A spring-loaded pin locks a drone's folding arm open. The user lifts it by a knob to free the arm.

Heights are from the floor plate, on the pin's axis:

- Arm tongue: 0.5 to 7 mm, hole 6.0 mm.
- Fixed block: slot for the tongue up to 7.5 mm, 6.0 mm guide hole from there to 12 mm, 9.0 mm bore from 12 to 41 mm.
- Roof plate: 41 to 47 mm, hole 5.2 mm.
- Spring in the bore under the roof: 8.2 mm outside, 0.8 mm wire. It gives 11 N at 26 mm length and 18 N at 18 mm.
- Knob: M5 thread 10 mm deep, its neck just above the roof. The pin must be held from turning while the knob is tightened.
- Side load from the tongue: 600 N.
- The lifted pin must clear the tongue and stay captive.
- Outdoors; 400 a year.

A 600 N side load on a sliding fit calls for a hard, rust-resistant pin. I turn it from 420 stainless, harden it and grind the nose to 5.92 mm, which leaves 0.08 mm in the guide. Shear is 600/27.5 = 22 MPa. Bending at the guide's mouth, with a 2.75 mm lever, is about 80 MPa.

The nose tapers to 4.6 mm to find the tongue's hole. A collar 8.8 mm across and 3 mm thick stops the pin on the bore's floor and carries the spring. Above it a length 6.4 mm across guides the coils from inside and ends in a shoulder at 33 mm. The shoulder meets the roof after 8 mm of lift. The tip then stands at 9 mm, 2 mm above the tongue.

The 5 mm stem takes the knob. Two flats, 4 mm apart, lie inside the roof plate in use. When the pin is lifted they stand 3 mm above it, where a spanner can hold them.

The model, in CadQuery:

```python
"""Lock pin. Its collar stops it in the barrel, and its shoulder under the deck when it is lifted."""

import cadquery as cq

BAY_H = 41
DECK_T = 6
LOCK_PLAY = 0.08
LOCK_D, LOCK_STEM_D, LOCK_LIFT, LOCK_BORE, LOCK_FLOOR, LOCK_COLLAR_H = 6, 5, 8, 9, 12, 3
LOCK_TIP_Z = 1
LOCK_THREAD = 10
LOCK_FLATS, LOCK_FLATS_L, LOCK_FLATS_Z = 4, 4, BAY_H + DECK_T / 2  # for a 4 mm spanner; they come out of the deck when the pin is lifted
KNOB_NECK_Z = BAY_H + DECK_T + 0.5

LOCK_SHOULDER, LOCK_TOP = BAY_H - LOCK_LIFT, KNOB_NECK_Z + LOCK_THREAD
LOCK_PROFILE = [(2.3, LOCK_TIP_Z), ((LOCK_D - LOCK_PLAY) / 2, LOCK_TIP_Z + 1.5), ((LOCK_D - LOCK_PLAY) / 2, LOCK_FLOOR), (LOCK_BORE / 2 - 0.1, LOCK_FLOOR),
                (LOCK_BORE / 2 - 0.1, LOCK_FLOOR + LOCK_COLLAR_H), (3.2, LOCK_FLOOR + LOCK_COLLAR_H), (3.2, LOCK_SHOULDER),
                (LOCK_STEM_D / 2, LOCK_SHOULDER), (LOCK_STEM_D / 2, LOCK_TOP - 0.6), (LOCK_STEM_D / 2 - 0.6, LOCK_TOP)]

part = (
    cq.Workplane("XZ")
    .polyline([(0, LOCK_TIP_Z), *LOCK_PROFILE, (0, LOCK_TOP)])
    .close()
    .revolve(360, (0, 0), (0, 1))
)
flats = (
    cq.Workplane("XY", origin=(0, 0, LOCK_FLATS_Z))
    .pushPoints([(-(LOCK_FLATS + 1) / 2, 0), ((LOCK_FLATS + 1) / 2, 0)])
    .box(1, LOCK_STEM_D, LOCK_FLATS_L)
)

result = part.cut(flats)
```
